- Part of a two-stage planetary reducer in a robot's shoulder: it takes the torque of the first stage's four planets and hands it to the second stage's sun gear.
- Heights are along the gear axis, from the drum's datum.
- First-stage planets: 3 mm pin bores on a 32 mm circle, from 2.4 to 6.9 mm.
- Second-stage planets begin at 10.8.
- Second sun: module 1, 16 teeth, 20° pressure angle, 18 mm over the tips, its teeth thinned by 0.025 mm. They start at 7.1 and run on upward.
- Around it: a fixed ring gear, 46.6 mm inside its teeth.
- It has no bearing of its own; the planets centre it.
- Torque: 4.5 N m in work, 8 N m when the joint is overloaded.
- It turns slowly, in grease. Play shows up at the robot's hand, so keep it small.
- Yearly need: 20.

There are 3.9 mm between the two planet rows, so the carrier is a flat disc 3.5 mm thick, with 0.2 mm free on each side. It is steel C45, turned to 39 mm. That leaves 2 mm of metal outside the pin holes and 3.8 mm to the ring's teeth.

The sun's own teeth serve as the spline. A matching 16-tooth hole is cut straight through the disc by wire erosion, as 20 discs a year don't pay for a special broach. So the sun needs no key or second profile. At the pitch circle the gap is 0.015 mm wider than the tooth, enough to slide together and little enough to keep play down. At 8 N m the teeth carry 8/0.008 = 1,000 N in all. Even if only four of the 16 bear, the pressure is about 50 MPa, so the disc stays unhardened.

Four holes are reamed 0.02 mm under 3 mm, for pressed dowels that carry the planets. Each pin takes 8/(4 × 0.016) = 125 N.

The part in CadQuery (millimetres):

```python
"""Shoulder carrier."""

import math
import cadquery as cq

EDGE = 0.3  # chamfer on turned edges
DOWEL_FIT = 0.02  # a dowel's hole is reamed so much under size, or over size where it slides in
PRESSURE_ANGLE = 20
DRUM_BACKLASH = 0.025  # modules, off each gear's teeth


def polar(radius, angle):
    return radius * math.cos(math.radians(angle)), radius * math.sin(math.radians(angle))


def half_tooth(module, teeth, radius, thinner):
    """Half the angle that an involute tooth takes at that radius."""
    pitch = module * teeth / 2
    base = pitch * math.cos(math.radians(PRESSURE_ANGLE))

    def involute(r):
        a = math.acos(min(base / r, 1))
        return math.tan(a) - a

    return math.degrees(module * (math.pi / 2 - thinner) / (2 * pitch) + involute(pitch) - involute(radius))


def toothed(workplane, teeth, flank):
    """An outline with a tooth on +X; flank: (radius, half angle) from root to tip, three points to an arc."""
    (root, foot), (middle, half), (tip, land) = flank
    step = 360 / teeth
    outline = workplane.moveTo(*polar(root, -foot))
    for k in range(teeth):
        angle = k * step
        outline = (
            outline
            .threePointArc(polar(middle, angle - half), polar(tip, angle - land))
            .threePointArc(polar(tip, angle), polar(tip, angle + land))
            .threePointArc(polar(middle, angle + half), polar(root, angle + foot))
            .threePointArc(polar(root, angle + step / 2), polar(root, angle + step - foot))
        )
    return outline.close()


MODULE = 1
SUN_TEETH = 16
PLANET_TEETH = 16
PLANETS = 4
SPLINE_DEPTHS = (0.45, 1.1)  # how far the teeth stand inside the pitch circle and the gaps outside, in modules
CARRIER = (7.1, 10.6)
FIRST_PIN = 3
SPLINE_PLAY = 0.015

thick = CARRIER[1] - CARRIER[0]
planet_circle = MODULE * (SUN_TEETH + PLANET_TEETH)
pin_hole = FIRST_PIN - DOWEL_FIT
base_plane = cq.Workplane("XY", origin=(0, 0, CARRIER[0]))

carrier = (
    base_plane
    .circle((planet_circle + 7) / 2)
    .circle(MODULE * (SUN_TEETH - 2 * SPLINE_DEPTHS[0]) / 2)
    .extrude(thick)
    .edges("%CIRCLE")
    .chamfer(EDGE)
    .faces("<Z")
    .workplane(origin=(0, 0, CARRIER[0]))
    .polarArray(planet_circle / 2, 0, 360, PLANETS)
    .cskHole(pin_hole, pin_hole + 2 * EDGE, 90)
)

pitch = MODULE * SUN_TEETH / 2
radii = (pitch - SPLINE_DEPTHS[0] * MODULE, pitch + 0.25 * MODULE, pitch + SPLINE_DEPTHS[1] * MODULE)
flank = [(r, half_tooth(MODULE, SUN_TEETH, r, DRUM_BACKLASH - SPLINE_PLAY)) for r in radii]
spline = toothed(base_plane, SUN_TEETH, flank).extrude(thick)

result = carrier.cut(spline)
```
